The pump motor of a pool robot hangs face up in a plastic tower, and its own face screws can't be allowed to pierce the tower's roof. We want an adapter between motor and roof.

From the motor's axis: the motor is 63 across and weighs 1.1 kg. Its face has a centring boss 25 across and 2.5 high, and four M4 holes on a 40 circle, at 45°. The roof is flat, with two blind screw holes for 3.9 mm screws at x ±37.5, y 0; these go in from below, past the motor. The roof has a recess for the boss, 25.2 across and 1.2 deep, and clearance for the M4 heads. Inside, the tower is 64 across, with a lobe on each side that reaches x ±42.5 and is 10 wide. The roof is set for an adapter 1.5 thick. Allow for ten times the motor's weight when the robot is dropped on its tracks. Dry side, though it may see damp. 30,000 a year.

Flat, thin and loaded in bending: that suits a stamping, and 316 stainless won't rust if damp gets in.

The outline follows the tower. A middle 42 wide covers the motor's screws, and two ears, 9.2 wide, reach out to x ±42.1 in the lobes, with 0.4 to spare.

Ten times the motor's weight is about 110 N, so 55 N hangs on each ear. The weakest section is where the ear joins the middle, 7 mm from the screw: 55 × 7 / (9.2 × 1.5² / 6) = 112 MPa, roughly half of the steel's yield stress.

The middle hole is 25.1, a close fit that centres the plate on the motor's boss. The boss stands 1 mm through and centres the motor in the roof as well. Four 4.3 holes take the M4 screws and two 4.4 holes the tower's screws. Everything comes from one flat blank with no bends.

The part in CadQuery (millimetres):

```python
"""Pump plate."""

import cadquery as cq

SIDES = (1, -1)  # left, right
CLEAR = 4.4
PUMP_BOSS = 25
PUMP_PCD = 40
MOTOR_PLATE_T, TOWER_SCREW_X = 1.5, 37.5  # the motor is screwed to this plate on the dry side, so that no screw passes through the tower's roof

# one quarter of the outline: x, y, corner radius
quarter = [(TOWER_SCREW_X + 4.6, 4.6, 4), (30.5, 4.6, 1.5), (22, 21, 8)]
half = [(x, y) for x, y, r in quarter] + [(-x, y) for x, y, r in reversed(quarter)]

plate = (
    cq.Workplane("XY")
    .polyline(half + [(-x, -y) for x, y in half])
    .close()
    .extrude(MOTOR_PLATE_T)
)
for x, y, r in quarter:
    plate = plate.edges("|Z").filter(lambda e: abs(abs(e.Center().x) - x) < 0.01).fillet(r)

result = (
    plate.faces(">Z")
    .workplane(origin=(0, 0, 0))
    .hole(PUMP_BOSS + 0.1)
    .polarArray(PUMP_PCD / 2, 45, 360, 4)
    .hole(4.3)
    .pushPoints([(s * TOWER_SCREW_X, 0) for s in SIDES])
    .hole(CLEAR)
)
```
